- Carries the thumb ring of hair cutting scissors and swings one blade about the pivot.
- Datum: pivot axis and sliding plane; x rearward, y toward the ring.
- Blade tang: hardened steel, 9 mm wide, 2.2 thick, end R4.5 about x 11. Holes of 2.5 at x 5 and 11, countersunk to 3.8 on the sliding face. Hold its angle within 0.2 degrees, with nothing above that face.
- Pivot screw: M3 end, reaching 2.6 mm deep.
- Thumb: 18 mm, centred near x 59, y 15.
- Bumper stud: M2 x 0.4 at x 60.5, y 2.0, 9 degrees off y.
- Removable finger rest: M2.5 x 0.35, 3.2 mm collar, seated at x 73.1, y 20.9, pointing 22 degrees off x.
- The opposing handle, this outline turned over, crosses behind the pivot.
- Thumb force: 60 N at worst.
- Wet, disinfected daily; lasting colour; light.
- 4,000 a year; one blank could serve both handles, 8,000.

At 8,000 blanks a year a drop forging in 6061-T6 pays, and anodising gives the colour. The parting runs through the ring, with 3 degrees of draft.

The tang lies in a pocket with 0.2 mm a side for epoxy. Two integral studs set its angle: a round one at the rear and a diamond pin in front, so small spacing errors don't jam them. Riveted into the countersinks, they end 0.15 mm below the sliding face. The rear one carries 60 x 48.2 / 6 + 60 = 542 N, or 110 MPa of shear.

The inner face is also 0.15 mm low, back to a slanted step that clears the crossing handle. A 3.5 mm hole clears the screw.

The ring band is 3.1 x 5 mm round a 24.2 x 20.2 mm opening. The shank's neck sees about 180 MPa at 60 N, under the 276 MPa yield.

CAD program (CadQuery, mm):

```python
"""Thumb handle.

The origin is the pivot axis in the sliding plane. x runs toward the blade's tip and y away from the ring,
both opposite to the brief's; z runs outward from the sliding plane, into the handle.
"""

from math import atan2, cos, radians, sin, tan
import cadquery as cq

BLADE_LENGTH = 66
BLADE_WIDTH = 9
BLADE_THICK = 2.2
TANG_X = -11  # centre of the tang's round end
STUDS = [(-5, 0), (TANG_X, 0)]
STUD_HOLE, STUD_SINK = 2.5, 3.8
STUD_D, STUD_SWELL = STUD_HOLE - 0.02, 0.06  # as milled; riveting swells it, as far as the hole allows
DIAMOND_WIDTH = 2  # the fore stud is a diamond pin, so that both go in with their distance 0.08 off; epoxy fills its reliefs
LAND_WIDTH = 4  # the tang lies on this land round the studs
GLUE_GAP, GLUE_FILM = 0.2, 0.1  # epoxy at the pocket's wall and on its floor
NOSE_RADIUS = 5.7
NOSE_HEIGHT = 3.9
RING_THICK = 5
RAMP = (-12, -44)  # between these x the outer face falls from the nose to the ring
RING_CENTRE = (-59.2, -15.3)
RING_LENGTH, RING_WIDTH, RING_BAND = 30.4, 26.4, 3.1
RING_END_RADIUS = 12
RING_TILT = 22
OUTER_SIDE = [(-21, -NOSE_RADIUS, 60), (-38, -8.4, 10), (-45.5, -17.3, 20)]
INNER_SIDE = [(-12.3, NOSE_RADIUS, 6), (-26, -1, 60), (-47, -8.3, 12)]
HANDLE_ROUND = 1.4
DRAFT = 3  # of the forging
STEP_X, STEP_ANGLE = -20, 28  # the step past which the other handle crosses
STEEL_PROUD = 0.15  # the blades stand above the aluminium
WALL_END = 2.2  # the pocket's walls end blunt at this x
SCREW_CLEARANCE = 3.5  # round the end of the screw, in the thumb handle
REST_THREAD = 2.5
REST_FLAT = 0.2
BUMPER_TURN = -13  # its place on the side of the ring, degrees
BUMPER_THREAD = 2
RING = cq.Location((*RING_CENTRE, 0), (0, 0, 1), RING_TILT)
END_CENTRE, END_FLANK = RING_LENGTH / 2 - RING_END_RADIUS, RING_WIDTH / 2 - RING_END_RADIUS
SIDE_CENTRE = (END_CENTRE**2 - END_FLANK**2) / (2 * END_FLANK)  # the ring is an oval of four tangent arcs
RING_SIDE_RADIUS = SIDE_CENTRE + RING_WIDTH / 2
REST_SEAT = RING * cq.Location((REST_FLAT - RING_LENGTH / 2, 0, 0), (0, 1, 0), -90)
BUMPER_SEAT = (
    RING
    * cq.Location((0, -SIDE_CENTRE, 0), (0, 0, 1), BUMPER_TURN)
    * cq.Location((0, RING_SIDE_RADIUS, 0), (1, 0, 0), -90)
)
STEP = cq.Location((STEP_X, -NOSE_RADIUS, 0), (0, 0, 1), -STEP_ANGLE)


def oval(inset=0):
    """The outside of the ring, or a line that far within it."""
    turn = atan2(SIDE_CENTRE, END_CENTRE)
    radius = RING_END_RADIUS - inset
    x, y = END_CENTRE + radius * cos(turn), radius * sin(turn)
    end, side = RING_LENGTH / 2 - inset, RING_WIDTH / 2 - inset
    wire = (
        cq.Workplane()
        .moveTo(x, -y)
        .threePointArc((end, 0), (x, y))
        .threePointArc((0, side), (-x, y))
        .threePointArc((-end, 0), (-x, -y))
        .threePointArc((0, -side), (x, -y))
        .close()
        .val()
    )
    return wire.moved(RING)


def handle_outline(inset=0):
    """The outside of ring, shank and nose, or a line that far within it."""
    sides = [c[:2] for c in INNER_SIDE + OUTER_SIDE[::-1]]
    points = [cq.Vector(*p) for p in [(0, NOSE_RADIUS), *sides, (0, -NOSE_RADIUS)]]
    corners = []
    for a, b, c in zip(points, points[1:], points[2:]):
        u, v = (b - a).normalized(), (c - b).normalized()
        corner = b + (v - u) * (inset / u.cross(v).z)
        corners.append((corner.x, corner.y))
    nose = NOSE_RADIUS - inset
    shank = (
        cq.Workplane()
        .polyline([(0, nose), *corners, (0, -nose)])
        .threePointArc((nose, 0), (0, nose))
        .close()
        .val()
    )
    outline = cq.Face.makeFromWires(shank).fuse(cq.Face.makeFromWires(oval(inset))).clean().Faces()[0]
    for x, y, radius in INNER_SIDE + OUTER_SIDE:
        vertex = min(outline.Vertices(), key=lambda v: (v.Center() - cq.Vector(x, y, 0)).Length)
        # only the corner next to the nose is convex
        outline = outline.fillet2D(radius - inset if y == NOSE_RADIUS else radius + inset, [vertex])
    return outline.outerWire()


def drafted(bottom, top, height):
    """A solid with straight sides between two outlines."""
    return cq.Workplane(obj=cq.Solid.makeLoft([bottom, top.moved(cq.Location((0, 0, height)))], True))


def handle_side(height):
    """Ring, shank and nose on one side of the forging's parting, drafted and rounded."""
    inset = height * tan(radians(DRAFT))
    part = drafted(handle_outline(), handle_outline(inset), height).cut(
        drafted(oval(RING_BAND), oval(RING_BAND - inset), height)
    )
    if height > RING_THICK / 2:
        end = RING_CENTRE[0] - RING_LENGTH
        ramp = (
            cq.Workplane("XZ")
            .spline([(RAMP[0], height), (RAMP[1], RING_THICK / 2)], tangents=[(-1, 0), (-1, 0)])
            .lineTo(end, RING_THICK / 2)
            .lineTo(end, height + 1)
            .lineTo(RAMP[0], height + 1)
            .close()
            .extrude(2 * RING_WIDTH, both=True)
        )
        part = part.cut(ramp)
    # the edges along Y lie between the top faces
    return part.faces().filter(lambda f: f.normalAt().z > 0.9).edges("not |Y").fillet(HANDLE_ROUND)


def handle_body():
    return handle_side(NOSE_HEIGHT).union(handle_side(RING_THICK / 2).mirror("XY"))


def tang_pocket(depth):
    walls = BLADE_WIDTH + 2 * GLUE_GAP
    return (
        cq.Workplane()
        .slot2D(2 * abs(TANG_X) + walls, walls)
        .extrude(depth)
        .union(
            cq.Workplane(origin=(WALL_END, 0, 0)).box(
                BLADE_WIDTH, 3 * NOSE_RADIUS, depth, centered=(False, True, False)
            )
        )
    )


def stud_section(across, diamond):
    if diamond:
        return cq.Workplane().slot2D(across, DIAMOND_WIDTH, 90)
    return cq.Workplane().circle(across / 2)


def stud(diamond):
    """It stands on the land, at z = 0."""
    shank, head, height = STUD_HOLE / 2, STUD_SINK / 2 - STEEL_PROUD, BLADE_THICK - STEEL_PROUD
    return (
        stud_section(STUD_D + STUD_SWELL, diamond)
        .extrude(-height)
        .intersect(cq.Workplane().circle(shank).extrude(-height))
        .union(cq.Workplane(obj=cq.Solid.makeCone(head, shank, head - shank, cq.Vector(0, 0, -height))))
    )


def handle():
    """What both handles share, after the studs are riveted."""
    # inner face as far as the step, and the pocket
    part = (
        handle_body()
        .cut(
            cq.Workplane(cq.Plane(STEP))
            .workplane(offset=STEEL_PROUD - RING_THICK)
            .box(BLADE_LENGTH, BLADE_LENGTH, RING_THICK, centered=(True, False, False))
        )
        .cut(tang_pocket(BLADE_THICK + GLUE_FILM))
    )
    # land and studs
    (fore_x, _), (rear_x, _) = STUDS
    part = part.union(
        cq.Workplane(origin=((fore_x + rear_x) / 2, 0, BLADE_THICK))
        .slot2D(fore_x - rear_x + LAND_WIDTH, LAND_WIDTH)
        .extrude(GLUE_FILM)
    )
    for at, diamond in zip(STUDS, (True, False)):
        part = part.union(stud(diamond).translate((*at, BLADE_THICK)))
    # either ring takes the finger rest
    seat = cq.Plane(REST_SEAT)
    return part.cut(cq.Workplane(seat).circle(RING_THICK).extrude(RING_BAND)).cut(
        cq.Workplane(seat).circle(REST_THREAD / 2).extrude(-(RING_BAND + 1))
    )


result = (
    handle()
    .cut(cq.Workplane().circle(SCREW_CLEARANCE / 2).extrude(2 * RING_THICK, both=True))
    .cut(cq.Workplane(cq.Plane(BUMPER_SEAT)).circle(BUMPER_THREAD / 2).extrude(-(RING_BAND + 1)))
)
```
